Design the inner cup of a forearm prosthesis. It holds the stump, and carries the electrodes and battery.

Origin at the shell's wrist end, on the wrist's axis, x toward the elbow, z to the palm side. The stump measures 55 × 66 mm at x = 124 and 76 × 98 mm at x = 185. The shell around it has 74 × 71 mm of room at x = 105 and 91 × 110 mm at x = 215. Two ribs in the shell hold the cup's closed end at x = 105 to 111; two M3 screws hold it from the sides at x = 189, at z = 6 on the −y side and z = −14 on the other, each loaded with 250 N across.

Two electrodes, 27 × 18 × 9.5 mm, must touch the skin on either side at x = 123, z = −13. The battery, 52 × 35 × 21 mm, is centred at (64, −9, −10.5), with a 28 × 25 mm circuit board under it, on two M2 screws at x = 89, y = −20 and −4. Nothing may press or scratch the skin. The elbow must bend. Each stump differs. 100 a year.

The cup is printed in PA12, since every stump differs and the frames for electrodes and battery then come in one piece with it.

The wall is 2 mm, with a 20 mm deep dome at the closed end that the shell's ribs can seat. Toward the elbow the side walls thicken evenly to 5 mm. That leaves room for heat-set M3 inserts in blind holes, with over 1 mm of unbroken skin behind them. Across a 4 × 3 mm insert, 250 N presses on the nylon with 21 MPa.

Each electrode sits in a window with 0.3 mm of play all round, in a flat land that runs out into the wall without a step, so no edge meets the skin there. A bead of silicone, which peels off for service, fills the gap and keeps the electrode in.

A cradle with 1.2 mm walls grows forward from the dome and holds the rear half of the battery, which can be pulled out from the front once its own bead of silicone is peeled off. A print can stray by 0.3 mm. Play of 0.1 mm would fall short of that by 0.2 mm, and a tight window or cradle would have to be filed, so the cradle too has 0.3 mm all round. Two posts and a rest under it carry the board. The brim is cut low in the crook of the elbow. Near x = 179 it turns through a corner of 97° on either side, which would scratch the skin if it were sharp, so it is rounded by 8 mm. The rim comes off the printer with square edges, which would scratch too. The prosthetist trims the brim to each elbow anyway, and then grinds and polishes its edges to a radius of 0.8 mm all along, inside and out, before the cup is worn. The 2 mm wall has room for both radii.

The model, in FreeCAD:

```python
"""Liner. The cup for the stump, with a frame for each electrode and a cradle for the battery."""

import math
import FreeCAD as App
import Part
from FreeCAD import Vector

X, Y, Z = Vector(1, 0, 0), Vector(0, 1, 0), Vector(0, 0, 1)
POST_D = 5
LINER_WALL = 2
SOCKET_ROWS = [(0, -27, 26, -27, 26, 2), (20, -30, 26, -31.5, 26, 2), (55, -40, 24, -39, 24, 2), (105, -57, 22, -53, 23, 2.1),
               (150, -68, 21, -57, 31, 2.2, -12), (185, -73, 20, -53, 56, 2.3, 2), (215, -75.5, 21, -51, 64, 2.4, 5)]
LINER_ROWS = [(92, -44, 8, -42, 17, 2), (124, -49, 10, -49, 21, 2.1), (150, -60, 14.5, -52.5, 27.5, 2.2, -10),
              (185, -69.5, 16.5, -49.5, 52, 2.3, 2), (215, -70.5, 16.5, -46.5, 60, 2.4, 5)]
LINER_SIDES = (0, 0, 1, 3, 3)  # toward the elbow the side walls thicken evenly, so that the screws' inserts end blind behind a smooth skin
STUMP_ROWS = [(x, y0 + more, y1 - more, *rest) for (x, y0, y1, *rest), more in zip(LINER_ROWS, LINER_SIDES)]
BRIM = [(121, 90), (127, 17.2), (155, 18.2), (179.3, 28), (187, 14), (201, 0), (206, -14), (190, -36), (150, -90), (230, -90), (230, 90)]  # cut away, seen from the side; low in the crook of the elbow
BRIM_R, BRIM_ROLL, LINER_DOME, EPICONDYLE = 8, 20, 20, 189
LINER_PAD = 5.15
LINER_INSERT = 3
BATTERY, BATTERY_AT, CRADLE_WALL = (52, 35, 21), Vector(64, -9, -10.5), 1.5  # two 103450 cells; the wall includes the play
PRINT_PLAY = 0.3  # all round battery and electrodes: as much as a print can stray
JUNCTION_X = (-14, 14)
JUNCTION_POSTS = [(10.5, 8), (10.5, -8)]
JUNCTION_STAND = 4
JUNCTION = App.Placement(BATTERY_AT + Vector(JUNCTION_X[1] + 0.5, -3, -BATTERY[2] / 2 - CRADLE_WALL - JUNCTION_STAND), App.Rotation(X, 180))
ELECTRODE, ELECTRODES_AT = (27, 9.5, 18), [(Vector(123, -44.3, -13), -21), (Vector(123, 5.8, -13), 8)]  # middle and slope of the face on the skin


def spline(points, first, last):
    """A smooth cubic through the points, at parameters 0, 1, 2..., with the given derivatives at its ends."""
    count = len(points)
    shares, slopes = [0], [first]
    for a, b in zip(points, points[2:]):
        shares.append(1 / (4 - shares[-1]))
        slopes.append(((b - a) * 3 - slopes[-1]) * shares[-1])
    slopes.append(last)
    for k in range(count - 2, 0, -1):
        slopes[k] = slopes[k] - slopes[k + 1] * shares[k]
    poles = [points[0], points[0] + first * (1 / 3)]
    for k in range(1, count - 1):
        poles.append(points[k] * 2 - points[k + 1] + (slopes[k] * 2 + slopes[k + 1]) * (1 / 3))
    poles += [points[-1] - last * (1 / 3), points[-1]]
    curve = Part.BSplineCurve()
    curve.buildFromPolesMultsKnots(poles, [4] + [1] * (count - 2) + [4], [float(k) for k in range(count)], False, 3)
    return curve.toShape()


def section(x, y0, y1, z0, z1, n, mid):
    """The outline across X at x, widest at height mid. n: 2 is an ellipse, 6 nearly square."""
    y, half, edges = (y0 + y1) / 2, (y1 - y0) / 2, []
    for high in (z1 - mid, z0 - mid):
        turns = [k * math.pi / 400 for k in range(401)]
        rise = [abs(math.sin(t)) ** (2 / n) if 0 < k < 400 else 0 for k, t in enumerate(turns)]
        fine = [Vector(x, y + half * math.copysign(abs(math.cos(t)) ** (2 / n), math.cos(t)), mid + high * r) for t, r in zip(turns, rise)]
        run = [0]
        for a, b in zip(fine, fine[1:]):
            run.append(run[-1] + (b - a).Length)
        points = [fine[0]]
        for k in range(1, 12):
            s = run[-1] * k / 12
            i = max(j for j, r in enumerate(run) if r <= s)
            points.append(fine[i] + (fine[i + 1] - fine[i]) * ((s - run[i]) / (run[i + 1] - run[i])))
        points.append(fine[-1])
        way = Z * math.copysign(run[-1] / 12, high)
        edges.append(spline(points, way, way * -1))
    return Part.Wire(edges)


def domed(row, depth):
    """Rows that close an end over depth."""
    x, y0, y1, z0, z1, n, mid = row
    y = (y0 + y1) / 2
    return [(x + depth * (1 - math.sqrt(1 - f * f)), y + (y0 - y) * f, y + (y1 - y) * f, mid + (z0 - mid) * f, mid + (z1 - mid) * f, n, mid)
            for f in (0.12, 0.2, 0.3, 0.4, 0.5, 0.6, 0.7, 0.8, 0.87, 0.93, 0.97, 0.99, 1)]


def even(rows, count):
    """Rows at even steps, on curves that pass through the given ones and never overshoot them."""
    steps = [math.hypot(b[0] - a[0], max(abs(v - u) for u, v in zip(a[1:5], b[1:5]))) for a, b in zip(rows, rows[1:])]
    rates = [[(v - u) / h for u, v in zip(a, b)] for a, b, h in zip(rows, rows[1:], steps)]
    slopes = [rates[0], *([2 * p * q / (p + q) if p * q > 0 else 0 for p, q in zip(a, b)] for a, b in zip(rates, rates[1:])), rates[-1]]
    out = []
    for i in range(count):
        s, k = i * sum(steps) / (count - 1), 0
        while k < len(steps) - 1 and s > steps[k]:
            s, k = s - steps[k], k + 1
        t, h = s / steps[k], steps[k]
        out.append([(1 + 2 * t) * (1 - t) ** 2 * a + t * (1 - t) ** 2 * h * p + t * t * (3 - 2 * t) * b + t * t * (t - 1) * h * q
                    for a, b, p, q in zip(rows[k], rows[k + 1], slopes[k], slopes[k + 1])])
    return out


def skin(rows, start, wall=0):
    """A smooth solid along X through rows (x, y0, y1, z0, z1, n, mid). start: depth of the dome. With wall: the room inside."""
    rows = [(r[0], r[1] + wall, r[2] - wall, r[3] + wall, r[4] - wall, r[5], r[6] if len(r) > 6 else (r[3] + r[4]) / 2) for r in rows]
    first, last = (rows[0][0] + wall, *rows[0][1:]), (rows[-1][0] + wall, *rows[-1][1:])
    rows = domed(first, start - wall) + rows[1:-1] + [last]
    return Part.makeLoft([section(*r) for r in even(rows, 26)], True, False, False, 8)


def rod(start, way, length, d):
    """A cylinder."""
    return Part.makeCylinder(d / 2, length, start, way)


def rounded_block(length, width, height, r):
    """A block along X from the battery's middle, with rounded long edges."""
    block = Part.makeBox(length, width, height, BATTERY_AT - Vector(0, width / 2, height / 2))
    return block.makeFillet(r, [e for e in block.Edges if e.BoundBox.XLength > 1])


def brim():
    """What is cut away for the bend of the elbow."""
    points = [Vector(x, -110, z) for x, z in BRIM]
    edges, end = [], points[0]
    for before, p, after in zip(points, points[1:], points[2:] + points[:1]):
        if -60 < p.z < 50:
            a, b = (before - p).normalize(), (after - p).normalize()
            half = (math.pi - a.getAngle(b)) / 2
            reach = BRIM_R * math.tan(half)
            middle = p + (a + b).normalize() * (BRIM_R / math.cos(half) - BRIM_R)
            edges.append(Part.LineSegment(end, p + a * reach).toShape())
            end = p + b * reach
            edges.append(Part.Arc(p + a * reach, middle, end).toShape())
        else:
            edges.append(Part.LineSegment(end, p).toShape())
            end = p
    edges.append(Part.LineSegment(end, points[0]).toShape())
    cut = Part.Face(Part.Wire(edges)).extrude(Y * 220)
    return cut.rotated(Vector(0, -15, 0), X, -BRIM_ROLL)


EPICONDYLES = [(Vector(EPICONDYLE, SOCKET_ROWS[-2][1] - 2.4, 6), Y), (Vector(EPICONDYLE, SOCKET_ROWS[-2][2] + 0.3, -14), Y * -1)]  # the liner's screws


def electrode_boxes(length, width, height, out=ELECTRODE[1] / 2):
    """A box at each electrode, its middle this far out from the face on the skin."""
    boxes = []
    for (at, turn), side in zip(ELECTRODES_AT, (-1, 1)):
        box = Part.makeBox(length, width, height, Vector(-length / 2, side * out - width / 2, -height / 2))
        boxes.append(box.transformed(App.Placement(at, App.Rotation(Z, turn)).toMatrix()))
    return boxes


def stump_room():
    """The liner's inside. Each electrode lies flush in a flat land, which runs out into the wall without a step."""
    room = skin(STUMP_ROWS, LINER_DOME, LINER_WALL)
    for beyond in electrode_boxes(400, 400, 400, 200):
        room = room.cut(beyond)
    return room


LINER_HOLES = [rod(at, way, LINER_PAD + LINER_INSERT + 0.5, 4) for at, way in EPICONDYLES]  # blind, for heat-set inserts

length, width, height = BATTERY
part = skin(LINER_ROWS, LINER_DOME)
part = part.fuse(rounded_block(length / 2 + LINER_DOME, width + 2 * CRADLE_WALL, height + 2 * CRADLE_WALL, 4.5))
part = part.cut(rounded_block(length / 2, width + 2 * PRINT_PLAY, height + 2 * PRINT_PLAY, 3 + PRINT_PLAY))

# two posts and a rest for the junction board
posts_at = [JUNCTION.multVec(Vector(x, y, 0)) for x, y in JUNCTION_POSTS]
added = [rod(at, Z, JUNCTION_STAND, POST_D + 1) for at in posts_at]
added.append(rod(JUNCTION.multVec(Vector(JUNCTION_X[0] + 2, 2, 0)), Z, JUNCTION_STAND, 3))
added += electrode_boxes(ELECTRODE[0] + 4, ELECTRODE[1] - 2, ELECTRODE[2] + 4)
added += [rod(at + way * LINER_PAD, way, LINER_INSERT, 9) for at, way in EPICONDYLES]
for piece in added:
    part = part.fuse(piece)
part = part.removeSplitter()

part = part.cut(stump_room())
for box in electrode_boxes(ELECTRODE[0] + 2 * PRINT_PLAY, ELECTRODE[1] + 6, ELECTRODE[2] + 2 * PRINT_PLAY):
    part = part.cut(box)
part = part.cut(brim())  # the rim's edges are ground to a radius of 0.8 mm by hand, once it is trimmed to the elbow
for hole in LINER_HOLES + [rod(at, Z, JUNCTION_STAND, 3) for at in posts_at]:
    part = part.cut(hole)

result = part.removeSplitter()
Part.show(result)
```
